Copper dust leaves a wire stripper's hood through three slots in its rear wall. We want a duct that joins them to the cuff of a 32 mm vacuum hose, 40 outside. The hose must rise straight up between the machine's head and its motor.

Measure x to the right from the hood's left side, y rearward from its flat rear face, z from the base. The slots are 8 wide and 24 high, centred at x 11, 22 and 33, z 42. M4 threads in the hood lie at x/z 8/21, 33/21 and 26/63. Below, the hood's foot and its screw reach z 14.8. Left of x -2 stands the head: its upper part ends at y -3.5, and screw heads behind it reach z 17.2. The motor's fins can come forward to y 48.5.

The hose is pushed on and pulled off by hand. Room temperature, dry, conducting dust. 500 a year; a mould is acceptable.

Air has to turn from three level slots into an upright hose, within 52 mm between head and motor. A hollow elbow with thin walls would be slow to machine, so it is moulded in PA6-GF30, stiff enough for a hose that is tugged. The mould parts on the roof. Its core forms the spigot's bore, and one slide forms the chamber, the seat and the screw holes.

The chamber, 35 x 24 at its mouth, covers all three slots. Its back slants at 40 degrees and leads the air toward the spigot. Floor and roof are about 3 thick.

The spigot stands at x -4, y 22.5, which leaves the 40 mm cuff 6 from the head and 6 from the motor at its most forward. It is 22 long and tapers from 32.4 to 31.6, so the cuff grips; the roof stops it. The mouth is 28 across, 616 mm² against 535 for the slots.

Three ears, 4 thick, take the screws. The upper one begins at x 20, clear of the cuff, which ends at x 16.

The part in CadQuery (millimetres):

```python
"""Dust outlet. An elbow from the hood's slots to an upright spigot. Origin: on the hood's left side, its flat rear face and the base."""

import math
import cadquery as cq

CLEAR = {3: 3.4, 4: 4.5, 5: 5.5, 6: 6.6}            # clearance holes
DRAFT = 1
DUST_SLOT_H = 24
DUST_Z = 42
OUTLET_W, OUTLET_WALL, OUTLET_R = 41, 3, 1.5
OUTLET_SLANT = 40                                   # of its back, which leads the air to the spigot, degrees
OUTLET_UNDER, OUTLET_TOP = (DUST_Z + side * (DUST_SLOT_H / 2 + OUTLET_WALL) for side in (-1, 1))
OUTLET_EAR_W, OUTLET_EAR_T = 12, 4
OUTLET_SCREWS = [(8, OUTLET_UNDER - OUTLET_EAR_W / 2), (33, OUTLET_UNDER - OUTLET_EAR_W / 2), (26, OUTLET_TOP + OUTLET_EAR_W / 2)]
HOSE_AT = (-4, 22.5)                                # the spigot stands upright, so that the hose rises between head and motor
HOSE_D, HOSE_GRIP, HOSE_STOP = 32, 22, 0.7          # for the cuff of a vacuum hose 32: at the middle of its taper, its length, and the ledge under it
PORT_D = 28                                         # the spigot's bore


def polar(radius, degrees):
    return radius * math.cos(math.radians(degrees)), radius * math.sin(math.radians(degrees))


def tapered(plan, start, end, draft=DRAFT):
    """A form that has that plan at z = start, and narrows toward the end."""
    form = plan.extrude(abs(end - start), taper=draft)
    if end < start:
        form = form.mirror("XY")
    return form.translate((0, 0, start))


def outlet_back(inset=0):
    """Where the outlet's slanted back meets its tube."""
    x, y = polar(HOSE_D / 2 + HOSE_STOP - inset, 90 - OUTLET_SLANT)
    return HOSE_AT[0] + x, HOSE_AT[1] + y


def outlet_ear(x, z):
    root = OUTLET_TOP if z > DUST_Z else OUTLET_UNDER
    plan = cq.Workplane("XY").moveTo(x, 0).rect(OUTLET_EAR_W, 2 * OUTLET_EAR_T)
    ear = tapered(plan, root, 2 * z - root, DRAFT / 2)
    return ear.faces(">Z" if z > DUST_Z else "<Z").edges("|Y").fillet(OUTLET_EAR_W / 2 - 1)


def outlet_spigot():
    flare = HOSE_GRIP / 2 * math.tan(math.radians(DRAFT))
    rim, chamfer = HOSE_D / 2 - flare, 0.5
    down, out = polar(chamfer, DRAFT)
    return (
        cq.Workplane("XZ", origin=(*HOSE_AT, OUTLET_TOP))
        .polyline([
            (0, 0),
            (HOSE_D / 2 + flare, 0),
            (rim + out, HOSE_GRIP - down),
            (rim - chamfer, HOSE_GRIP),
            (0, HOSE_GRIP),
        ])
        .close()
        .revolve(360, (0, 0, 0), (0, 1, 0))
    )


def outlet_blank():
    """The outlet from outside. It parts on its roof, and narrows both ways from there."""
    r, touch, slant = HOSE_D / 2 + HOSE_STOP, outlet_back(), math.radians(OUTLET_SLANT)
    end = (OUTLET_W, touch[1] - (OUTLET_W - touch[0]) * math.tan(slant))

    # the rounding at the end of the back
    trim = (OUTLET_R + OUTLET_WALL) * math.tan(math.radians(90 - OUTLET_SLANT) / 2)
    along = polar(trim, 180 - OUTLET_SLANT)

    # the centre of the rounding at the waist, and where it meets the tube
    waist = (-OUTLET_R, HOSE_AT[1] - math.sqrt((r + OUTLET_R) ** 2 - (HOSE_AT[0] + OUTLET_R) ** 2))
    meet = tuple(h + (w - h) * r / (r + OUTLET_R) for h, w in zip(HOSE_AT, waist))

    plan = (
        cq.Workplane("XY")
        .moveTo(0, -OUTLET_EAR_T - 1)
        .lineTo(OUTLET_W, -OUTLET_EAR_T - 1)
        .lineTo(OUTLET_W, end[1] - trim)
        .tangentArcPoint((end[0] + along[0], end[1] + along[1]), relative=False)
        .lineTo(*touch)
        .threePointArc((HOSE_AT[0] - r, HOSE_AT[1]), meet)
        .tangentArcPoint((0, waist[1]), relative=False)
        .close()
    )
    blank = tapered(plan, OUTLET_TOP, OUTLET_UNDER)
    blank = blank.faces("<Z").edges("not <Y").fillet(OUTLET_R / 2)
    for x, z in OUTLET_SCREWS:
        blank = blank.union(outlet_ear(x, z))
    blank = blank.cut(cq.Workplane("XZ").rect(200, 200).extrude(50))
    blank = (
        blank.edges("|X")
        .filter(lambda e: abs(e.Center().y - OUTLET_EAR_T) < 0.01 and abs(e.Length() - OUTLET_EAR_W) < 0.01)
        .fillet(OUTLET_R / 2)
    )
    return blank.union(outlet_spigot())


def outlet_chamber():
    """It gathers the air from the hood's slots; a slide forms it."""
    mouth = cq.Sketch().rect(DUST_SLOT_H, OUTLET_W - 2 * OUTLET_WALL).vertices().fillet(OUTLET_R)
    chamber = (
        cq.Workplane("ZX", origin=(OUTLET_W / 2, 0, DUST_Z))
        .placeSketch(mouth)
        .extrude(OUTLET_W, taper=DRAFT / 2)
    )
    back = cq.Plane(
        origin=(*outlet_back(OUTLET_WALL + HOSE_STOP), 0),
        xDir=(0, 0, 1),
        normal=(*polar(1, 90 - OUTLET_SLANT), 0),
    )
    return chamber.cut(cq.Workplane(back).rect(200, 200).extrude(50))


def outlet_bore():
    floor = OUTLET_UNDER + OUTLET_WALL + 0.5
    depth = OUTLET_TOP + HOSE_GRIP - floor
    foot = PORT_D / 2 - depth * math.tan(math.radians(DRAFT / 2))

    # the rounding at the foot
    trim = OUTLET_R * math.tan(math.radians(90 - DRAFT / 2) / 2)
    up, out = polar(trim, DRAFT / 2)
    return (
        cq.Workplane("XZ", origin=(*HOSE_AT, floor))
        .moveTo(0, 0)
        .lineTo(foot - trim, 0)
        .tangentArcPoint((foot + out, up), relative=False)
        .lineTo(PORT_D / 2, depth)
        .lineTo(0, depth)
        .close()
        .revolve(360, (0, 0, 0), (0, 1, 0))
    )


def outlet_holes():
    return (
        cq.Workplane("ZX")
        .pushPoints([(z, x) for x, z in OUTLET_SCREWS])
        .circle(CLEAR[4] / 2)
        .extrude(OUTLET_EAR_T + 0.5)
    )


result = outlet_blank().cut(outlet_chamber()).cut(outlet_bore()).cut(outlet_holes())
```
